A servo above this lever turns it, and the lever moves both tie rods of a small robot; the datum is the servo's axis at the lever's top face, with y to the rear. A steel bar on the servo's shaft, 6 mm wide, 24 long and with 0.8 mm chamfers, reaches 4 mm below that face and turns the lever with up to 14 N m, while a pin with an M8 x 1 end carries it from a seat at z = −15. The rods' balls are centred on (±18, −34, 0), each with its foot 6.5 mm below along a 45 degree line and an M4 screw, two 6 mm stop pins at (±19.3, −10.5) rise to z = −8 and must halt it at 31.5 degrees, and 200 are needed a year.

The bar should give torque and leave the side forces to the pin below. So it lies in an open slot across the hub, 6.05 mm wide and 4.5 deep. The 0.05 mm of play lets the 24 mm bar turn 0.12 degree to each side, so about 0.24 degree is lost when the steering reverses. The bar's ends press hardest: 14,000 / (2 × 3.2 × 12² / 3) = 46 MPa, which 7075 takes without wearing loose.

I mill the lever 15 mm thick. Under the slot 10.5 mm remain for the pin's thread. The hub is 26 mm across and passes inside the stop pins.

The neck is 16 mm wide, and its parallel flanks meet the pins at 31.5 degrees. At 14 N m it sees only 22 MPa. The nose, 35 x 12, has a 45 degree bevel at each end, so that the balls' feet sit flat, with blind M4 threads 8.5 mm deep.

CAD program (OpenSCAD, mm):

```openscad
// Steering horn. z = 0 is its top. The servo's bar lies across its hub, and the tie rods' balls stand on the two bevels of its nose.

$fn = 96;
eps = 0.01;

SIDES = [1, -1];  // left, right
LEAD_IN = 0.4;

KINGPIN_THREAD = 8;
HORN_BALL = [18, -34];  // from the servo's shaft, level with the horn's top
HORN_T = 15;
HORN_HUB = 26;
HORN_NECK = 16;
HORN_NOSE = [35, 12];
HORN_SLOT = [6.05, 4.5];
BALL_FOOT = 6.5;
BALL_SCREW = 4;
BALL_PITCH = 0.7;
BALL_THREAD = 8.5;
BALL_SEAT = BALL_FOOT * sin(45);
HORN_BEVEL = HORN_NOSE[0] / 2 - HORN_BALL[0] + 2 * BALL_SEAT;

// A blind hole: the thread at its major diameter, then the tap drill and its point.
module tapped(d, depth, pitch) {
    core = (d - pitch) / 2;
    bottom = depth + 3 * pitch;
    rotate_extrude()
        polygon([
            [0, -eps], [d / 2, -eps], [d / 2, depth],
            [core, depth], [core, bottom], [0, bottom + 0.6 * core]
        ]);
}

// The chamfer at a hole's mouth.
module lead_in(d) {
    translate([0, 0, -eps])
        cylinder(h = 2 * LEAD_IN + eps, r1 = d / 2 + LEAD_IN + eps, r2 = d / 2 - LEAD_IN);
}

module horn_outline() {
    offset(r = -3.5) offset(delta = 3.5) {
        circle(d = HORN_HUB);
        translate([-HORN_NECK / 2, HORN_BALL[1]])
            square([HORN_NECK, -HORN_BALL[1]]);
        translate([0, HORN_BALL[1]])
            offset(r = 1)
                square([HORN_NOSE[0] - 2, HORN_NOSE[1] - 2], center = true);
    }
}

module bevel(s) {
    edge = HORN_NOSE[0] / 2;
    translate([0, HORN_BALL[1], 0])
        rotate([90, 0, 0])
            linear_extrude(height = 2 * HORN_NOSE[1], center = true)
                polygon([
                    [s * (edge - HORN_BEVEL - eps), eps],
                    [s * (edge + 1), eps],
                    [s * (edge + 1), -HORN_BEVEL - 1]
                ]);
}

difference() {
    translate([0, 0, -HORN_T])
        linear_extrude(height = HORN_T)
            horn_outline();

    for (s = SIDES)
        bevel(s);

    translate([-HORN_HUB, -HORN_SLOT[0] / 2, -HORN_SLOT[1]])
        cube([2 * HORN_HUB, HORN_SLOT[0], HORN_SLOT[1] + eps]);

    translate([0, 0, -HORN_T - eps])
        cylinder(h = HORN_T + 2 * eps, d = KINGPIN_THREAD);
    translate([0, 0, -HORN_T])
        lead_in(KINGPIN_THREAD);

    for (s = SIDES)
        translate([s * (HORN_BALL[0] - BALL_SEAT), HORN_BALL[1], -BALL_SEAT])
            rotate([0, -s * 135, 0])
                tapped(BALL_SCREW, BALL_THREAD, BALL_PITCH);
}
```
